The wrist of a robot arm sits on a turned hub through a plastic collar. Plastic alone would not hold set screws there, so a lining is wanted. Datum: the front face of the hub's front bearing, z forward along the roll axis.

- Hub nose: 13.98 mm, up to z 18.5. At z 9.5 it has two flats, 6.2 mm from the axis, at 180° and 270°. M3 × 8 set screws bear on them.
- Bearing: the lining must rest on the inner ring, 17.9 mm across, and touch nothing else there.
- Collar: bore 21.94 mm, from z 2 to z 16.5. The lining is pressed in from the front and may not be pulled through. Two 3.4 mm holes in the collar, in line with the flats, let the set screws and their key in.
- In front of the collar is a room 41 mm wide.
- Torque 1.2 N m in both directions, without play.
- The wrist must come off and go back on. 40 a year.

The set screws need real threads, so the lining is aluminium, turned and reamed. Between the 14 mm bore and the 22 mm outside there are 4 mm of metal, which is eight turns of M3.

The bore is 0.02 mm larger than the nose, so the wrist slides on by hand. The two screws stand at right angles and push the nose against the far side of the bore, which removes that play in both directions. The screws point at the axis, so they carry the torque by friction: at their tips, 6.2 mm from the axis, and at the far side of the bore, 7 mm from it, where the two together press with 1.41 times the force of one. At a friction of 0.15, 1.2 N m takes 1.2 / (0.15 × (2 × 0.0062 + 1.41 × 0.007)) = 359 N from each screw. Tightened with 0.4 N m beyond the drag of its thread, an M3 screw gives about 0.4 / (0.2 × 0.003) = 667 N, 1.9 times as much.

The outside has three steps. A 17.9 mm nose 2 mm long meets the bearing's inner ring and nothing more. The 22 mm middle is knurled and bites into the collar, so the torque doesn't rest on the press fit alone. A 25 mm head, 2 mm thick, stops at the collar's front face and keeps the bush from being drawn through. A 0.5 mm chamfer leads it into the collar.

CAD program (OpenSCAD, mm):

```openscad
// Collar bush. Knurled and pressed into the collar; it bears on the front bearing's inner ring, and its set screws lock it on the hub. That bearing's front face, the brief's datum, lies at z = 128.5 here

$fn = 96;
eps = 0.01;

// lead-in chamfers of seats and spigots, large and small
LEAD = 0.5;
EDGE = 0.3;

B6802 = [15, 24, 5];  // bore, outside, wide

// over the inner ring
function inner(bearing) = round(10 * (bearing[0] + 0.32 * (bearing[1] - bearing[0]))) / 10;

ROLL_BEARING_Z = [104, 123.5];
ROLL_HUB_Z = [102.5, 147];
BUSH_BORE = 14;
BUSH_D = 22;
BUSH_HEAD = 25;
NOSE_FLATS = [180, 270];
COLLAR_Z = [130.5, 145];
COLLAR_SCREW_Z = 138;
COLLAR_SCREW_D = 3;

rear = ROLL_BEARING_Z[1] + B6802[2];
start = COLLAR_Z[0];
end = COLLAR_Z[1];
front = ROLL_HUB_Z[1];

module body() {
    rotate_extrude()
        polygon([
            [BUSH_BORE / 2 + EDGE, rear],
            [inner(B6802) / 2, rear],
            [inner(B6802) / 2, start],
            [BUSH_D / 2 - LEAD, start],
            [BUSH_D / 2, start + LEAD],
            [BUSH_D / 2, end],
            [BUSH_HEAD / 2, end],
            [BUSH_HEAD / 2, front],
            [BUSH_BORE / 2 + EDGE, front],
            [BUSH_BORE / 2, front - EDGE],
            [BUSH_BORE / 2, rear + EDGE]
        ]);
}

module screw_holes() {
    for (a = NOSE_FLATS)
        rotate([0, 0, a])
            translate([0, 0, COLLAR_SCREW_Z])
                rotate([0, 90, 0])
                    cylinder(d = COLLAR_SCREW_D, h = BUSH_D / 2 + eps);
}

difference() {
    body();
    screw_holes();
}
```
